In a 63 A circuit breaker, this conductor joins the lower cable terminal of a pole to the trip coil.

Millimetres; X forward from the mounting rail's front face, Y up from the rail's middle.

- An M5 screw bears on its front at X 19.5, Y -34.3, with 2,500 N. The screw draws a steel cage forward, which clamps the cable against the part's back.
- The cage is 9.7 wide inside; its rear inner face starts at X 10.05. A 25 mm² cable, about 7 thick, must fit between.
- Cables enter upward through a mouth from X 9.2 to 17.8. The end wall's inner face is at Y -39.7.
- The way forward is a passage from Y -28.3 to -26.55, with side faces 7.2 apart.
- The coil's lead is a 3.2 round copper wire, with its rear side at X 31.65 from Y -24.7 to -19.5.
- Make 2,000,000 a year.

The tongue is both a clamping face and a conductor, so I make it as one copper strip, 7 x 1.52, stamped, bent twice and tinned. Its section is 10.6 mm², or 63 / 10.6 = 5.9 A/mm², against 7.8 in the coil's wire.

The lower leg stands in the cage. The screw presses through it straight onto the cable, so the case does not carry the 2,500 N. Between its back and the cage 7.9 stays open for the 7 mm cable. The back lies 0.2 in front of the mouth's edge, so an entering cable slides along it instead of striking its end. Three grooves, 0.2 deep, are coined across the back to grip the strands.

The middle leg runs through the passage with about 0.2 of play, which locates the tongue without a screw. The front leg turns up and lays a flat face, 5.2 high, against the coil's lead for welding. Both bends have an inside radius of 1.9, more than the strip's thickness, so that the copper does not crack.

The model, in build123d:

```python
"""Lower tongue."""

from build123d import *

TONGUE_X, TONGUE_Y, TONGUE_T, TONGUE_R = 18.74, 27.4, 1.52, 1.9
SERRATIONS, SERRATION = (32, 34.9, 37.8), (0.2, 0.6, 4.8)  # coined across the tongue's back
STRIP_W = 7
COIL_R = 5.25
COIL_WIRE = 3.2
COIL_X = 38.5
WELD_X = COIL_X - COIL_R - COIL_WIRE / 2
LOWER_TONGUE = [(TONGUE_X, -39.5), (TONGUE_X, -TONGUE_Y), (WELD_X - TONGUE_T / 2, -TONGUE_Y), (WELD_X - TONGUE_T / 2, -19.5)]


def strip(path, thickness, radius, width=STRIP_W):
    """Bent strip along a centre line, with its inner bend radius."""
    with BuildPart() as part:
        with BuildLine() as line:
            FilletPolyline(*path, radius=radius + thickness / 2)
        with BuildSketch(Plane(path[0], x_dir=(0, 0, 1), z_dir=Vector(path[1]) - Vector(path[0]))):
            Rectangle(width, thickness)
        sweep(path=line.wire())
    return part.part


path = LOWER_TONGUE
end = -1

with BuildPart() as part:
    add(strip(path, TONGUE_T, TONGUE_R))
    with Locations(*[(TONGUE_X - (TONGUE_T - SERRATION[0]) / 2, end * y) for y in SERRATIONS]):
        Box(*SERRATION, mode=Mode.SUBTRACT)

result = part.part
```
